- A flag that breaks the beam of a slotted optical sensor. One design serves two places in a pipetting machine: a sliding deck and a lift.
- Sensor: slot 5 mm wide, beam across it.
- From the flag's mounting face: sensor top at 2 to 2.5 mm, beam at 5 to 5.5, slot floor at 11 to 11.5.
- Fixing: two M3 threads 7 mm apart along the travel, 11 mm to the side of the slot's middle.
- Deck: the hard stop comes 3 mm after the flag is centred on the beam. The signal must hold up to it.
- Lift: nozzles touch the tips 4 mm before centre and are seated 3 mm after it. The signal must start before they touch, but no more than 4 mm before, and last 2 mm beyond seating.
- Wiped with ethanol; no load.
- 300 a year.

The lift's signal fixes the length. The flag has to reach more than 4 and less than 8 mm ahead of its centre, and at least 5 mm behind it. I make it 14 mm, ±7: the signal starts 3 mm before the nozzles touch and lasts 4 mm beyond seating. At the deck's stop 4 mm are still in hand.

An angle with one bend is enough. In 1 mm stainless sheet the foot passes 1 to 1.5 mm above the sensor, and the blade has 2 mm free on each side of the slot. Stainless needs no coating after cutting.

The blade stands 9 mm high. It covers the beam by 3.5 to 4 mm and stays at least 2 mm off the slot's floor. The foot ends 14.5 mm from the blade's middle, 15 mm from its outer face, and has two 3.4 mm holes for the M3 screws.

CAD program (CadQuery, mm):

```python
"""Vane."""

import cadquery as cq


def grid(xs, ys):
    return [(x, y) for y in ys for x in xs]


def row(count, pitch, middle=0):
    return [middle + (k - (count - 1) / 2) * pitch for k in range(count)]


CLEAR = {2.5: 2.9, 3: 3.4, 4: 4.5, 5: 5.5}
VANE_L, VANE_H, VANE_T, VANE_FOOT, VANE_HOLES = 14, 9, 1, 14.5, grid(row(2, 7), [11])  # it stays in its sensor up to the hard stop


def folded(t, r, height, foot):
    """Section of a sheet with an upright, a foot and inside radius r."""
    return (
        cq.Workplane("YZ")
        .moveTo(-t / 2, height)
        .lineTo(-t / 2, r + t)
        .tangentArcPoint((r + t / 2, 0), relative=False)
        .lineTo(foot, 0)
        .lineTo(foot, t)
        .lineTo(r + t / 2, t)
        .tangentArcPoint((t / 2, r + t), relative=False)
        .lineTo(t / 2, height)
        .close()
    )


angle = folded(VANE_T, VANE_T, VANE_H, VANE_FOOT)
vane = angle.extrude(VANE_L / 2, both=True)
vane = (
    vane.copyWorkplane(cq.Workplane("XY", origin=(0, 0, VANE_T)))
    .pushPoints(VANE_HOLES)
    .hole(CLEAR[3], VANE_T)
)

result = vane
```
